Behind the encoder of a servo motor, a cable socket needs something to hold it. Your part stands on the encoder's two feet and carries that socket.

Heights count from the feet's top face, x from the motor's axis. Two M3 cap screws, heads 5.5 across, clamp part and feet together at x ±22.4. The encoder is 36 mm across and ends at height 37.1. Its own plug leaves sideways, 35 to 75° round from the line of the screws, and must stay free. The housing round the feet has a 51 mm bore, and a cover closes the room at height 54.6.

The socket is 17 wide, 9.5 thick and 19 long. It lies flat behind the encoder, centred on x = 0, with its length square to the line of the screws, and is held by a 2.5 mm cable tie. Pushing the plug in loads it with about 20 N along its length. The room is dry but warm. 1,500 a year.

A strip that steps over the encoder does the job with the two screws that are already there. It is laser cut from 0.61 mm galvanised DX51D and bent four times, feet first and then legs.

The legs stand 36.8 mm apart inside, 0.4 clear of the encoder on each side, and the bridge passes 1.7 mm above it. Each foot ends at x 25.1, just inside the housing's bore. The inside bend radius is one sheet thickness; a larger one would run under the screw head, which starts 0.03 mm beyond the bend.

At 7 mm wide the strip leaves the encoder's plug free. Its legs are also strong enough in the direction of plugging: 20 N at the socket's middle, 44 mm high, shared by two legs, gives 440 / (0.61 × 7² / 6) = 88 MPa.

The feet of a plain strip are not. At its edge a leg pulls with 88 × 0.61 = 54 N per mm of width, 0.9 mm inside the line where the foot lies flat, and would bend the sheet there with 54 × 0.9 / (0.61² / 6) = 780 MPa; DX51D yields at about 250. A plain strip would bear a push of only about 6 N, and a thicker sheet has no room beside the screw heads.

So each leg also stands on two heels, one on each side of its foot. They run straight down past the encoder's foot, which is 0.4 mm thick, to the flat end wall beneath it. A push tips the leg over one heel, whose middle is 7.25 mm from the strip's. The foot holds the leg down, with a pull that grows with the distance from that heel, 3.75 to 10.75 mm. At the far edge it is 440 × 10.75 / ((10.75³ − 3.75³) / 3) = 12 N per mm, and bends the sheet with 12 × 0.9 / (0.61² / 6) = 174 MPa.

The heels reach 0.4 to 0.5 mm below the foot, never less, so that the screws draw them firmly onto the wall. They are cut from the same blank, and 1 mm slits part them from the foot; the tool that folds a foot is at most 8 mm wide, to pass between them. At 8 mm high they stay well below the encoder's plug.

The tie holds the socket lengthwise by friction alone. A tool draws it to 50 N, of the 80 or so that it bears. The socket's corners take up part of that, and about 75 N is left to press the socket on the bridge. With a friction of 0.2 on both faces this holds 2 × 0.2 × 75 = 30 N. But a tie slips back by up to a tooth when the tool cuts it off, and with half its pull gone it holds only 15 N, less than the push. A warm tie also slackens with the years. So the socket must be held in the fingers whenever the plug is pushed or pulled, and the assembly and service instructions must say so.

Two slots of 1.5 x 3 mm at x ±9 take the tie close beside the socket and keep it from sliding along the strip.

The part in FreeCAD (millimetres):

```python
"""Plug bracket."""

import FreeCAD as App
import Part
from FreeCAD import Vector

SUPPORT_X = 22.4
SUPPORT_TOE = 2.7
SUPPORT_T = 0.4
SUPPORT_HOLE_D = 3.2
BRACKET_T, BRACKET_W, BRACKET_SPAN, BRACKET_H = 0.61, 7, 36.8, 39.4
# Heels beside each foot stand on the end wall and take the push of the plug; slits part them from the foot and end above its bend
HEEL_SPAN, HEEL_W, HEEL_H, SLIT_TOP = 20, 5.5, 8, 2
COUPLER_W = 15
COUPLER_WALL = 1
SOCKET_W = COUPLER_W + 2 * COUPLER_WALL
STRAP_T = 1
STRAP_SLOT = (1.5, 3)
SUPPORT_SCREWS = [(SUPPORT_X, 0), (-SUPPORT_X, 0)]
STRAP_SLOTS = [(side * (SOCKET_W + STRAP_T) / 2, 0) for side in (1, -1)]
LEGS = [side * (BRACKET_SPAN + BRACKET_T) / 2 for side in (1, -1)]
HEELS = [(x, side * (HEEL_SPAN - HEEL_W) / 2) for x in LEGS for side in (1, -1)]


def edges_across(shape, corners):
    """The edges along Y that pass through the corners (x, z), on both sides of the bracket."""
    spots = [Vector(side * x, 0, z) for x, z in corners for side in (1, -1)]
    return [e for e in shape.Edges if any(e.CenterOfMass.distanceToPoint(p) < 1e-3 for p in spots)]


def bracket_fold():
    """The bent strip: foot, leg, bridge, leg, foot, with an inside radius of one thickness."""
    toe = SUPPORT_X + SUPPORT_TOE
    inner = BRACKET_SPAN / 2
    outer = inner + BRACKET_T
    half = [(outer, BRACKET_H), (outer, BRACKET_T), (toe, BRACKET_T),
            (toe, 0), (inner, 0), (inner, BRACKET_H - BRACKET_T)]
    outline = half + [(-x, z) for x, z in half[::-1]]
    points = [Vector(x, -BRACKET_W / 2, z) for x, z in outline]
    section = Part.Face(Part.makePolygon(points + points[:1]))
    strip = section.extrude(Vector(0, BRACKET_W, 0))
    inside = [(outer, BRACKET_T), (inner, BRACKET_H - BRACKET_T)]
    outside = [(inner, 0), (outer, BRACKET_H)]
    strip = strip.makeFillet(BRACKET_T, edges_across(strip, inside))
    return strip.makeFillet(2 * BRACKET_T, edges_across(strip, outside))


# each leg widens above the slits, and its heels go down past the encoder's foot
plates = [
    Part.makeBox(BRACKET_T, HEEL_SPAN, HEEL_H - SLIT_TOP,
                 Vector(x - BRACKET_T / 2, -HEEL_SPAN / 2, SLIT_TOP))
    for x in LEGS
]
plates += [
    Part.makeBox(BRACKET_T, HEEL_W, HEEL_H + SUPPORT_T,
                 Vector(x - BRACKET_T / 2, y - HEEL_W / 2, -SUPPORT_T))
    for x, y in HEELS
]
bracket = bracket_fold().multiFuse(plates).removeSplitter()

for x, y in SUPPORT_SCREWS:
    bracket = bracket.cut(Part.makeCylinder(SUPPORT_HOLE_D / 2, BRACKET_T + 2, Vector(x, y, -1)))

slot_x, slot_y = STRAP_SLOT
for x, y in STRAP_SLOTS:
    bracket = bracket.cut(Part.makeBox(slot_x, slot_y, BRACKET_T + 2,
                                       Vector(x - slot_x / 2, y - slot_y / 2, BRACKET_H - BRACKET_T - 1)))

result = bracket
Part.show(result)
```
